Background: an induction motor's rotor needs a closed set of conductors in which the field drives current. Heights run from the lower face of the rotor core.

- Core: 40 mm long, 63.4 mm across, with 18 closed holes that twist by 15° from end to end. Each hole joins a round of 2.5 mm radius, centred 28.2 mm from the axis, to one of 1.5 mm radius at 22 mm.
- Shaft: a 22 mm collar touches the core's lower face.
- Above, a fixed bearing hub begins at 51 mm. The stator's coils stand outside 34.5 mm radius.
- Duty: 0.52 N m at about 3,450 rpm in a 60 Hz two-pole field. Resistance must be low enough to hold that speed.
- It must be balanced.
- One per motor, 3,000 motors a year.

Bars locked in twisted, closed holes can only be made in place, so bars and both end rings are die cast in one shot into the core. The alloy is A380. It conducts less well than pure aluminium, so the section has to make up for it.

The holes fix the bars at about 38 mm² each. The rings are free. In a two-pole rotor with 18 bars a ring carries 1 / (2 sin 10°) = 2.9 times the current of a bar. I make each ring 8 mm high, from 12 to 31 mm radius: about 148 mm², or 3.8 bars, so it runs at a lower current density than they do.

The inner edge clears the shaft's collar by 1 mm, and the upper ring stops 3 mm under the bearing hub. The ring faces taper slightly to leave the die, and balancing is done on the rings.

The model, in build123d:

```python
"""Rotor cage."""

from math import asin, cos, degrees, radians, sin
from build123d import *

CORE_H = 40
SLOTS = 24
BARS = 18
BAR = (28.2, 2.5, 22, 1.5)  # place and radius of a bar's outer and inner round
SKEW = 360 / SLOTS
RING_R = (12, 31)  # wide rings keep the slip of the A380 cage under 5 per cent
RING_H = 8


def polar(r, angle):
    return r * cos(radians(angle)), r * sin(radians(angle))


def turned(*points):
    """A solid of revolution about Z, from points of radius and height."""
    with BuildPart() as p:
        with BuildSketch(Plane.XZ):
            Polygon(*points, align=None)
        revolve(axis=Axis.Z)
    return p.part


def pear(outer, big, inner, small):
    """Two rounds on the x axis, by place and radius, and their tangents."""
    lean = degrees(asin((big - small) / (outer - inner)))
    (x0, y0), (x1, y1) = polar(big, 90 + lean), polar(small, 90 + lean)
    with BuildSketch() as s:
        with BuildLine():
            ThreePointArc((outer + x0, y0), (outer + big, 0), (outer + x0, -y0))
            ThreePointArc((inner + x1, y1), (inner - small, 0), (inner + x1, -y1))
            for side in (1, -1):
                Line((outer + x0, side * y0), (inner + x1, side * y1))
        make_face()
    return s.sketch


def rotor_bars():
    """Pear-shaped bars, skewed by one stator slot."""
    bar = Solid.extrude_linear_with_rotation(pear(*BAR).face(), (0, 0, 0), (0, 0, CORE_H), SKEW)
    return [bar.rotate(Axis.Z, 360 / BARS * k) for k in range(BARS)]


def end_rings():
    return [turned((RING_R[0], z), (RING_R[1], z), (RING_R[1] - 0.4, z + h), (RING_R[0] + 0.6, z + h)) for z, h in ((0, -RING_H), (CORE_H, RING_H))]


with BuildPart() as p:
    add(end_rings() + rotor_bars())

result = p.part
```
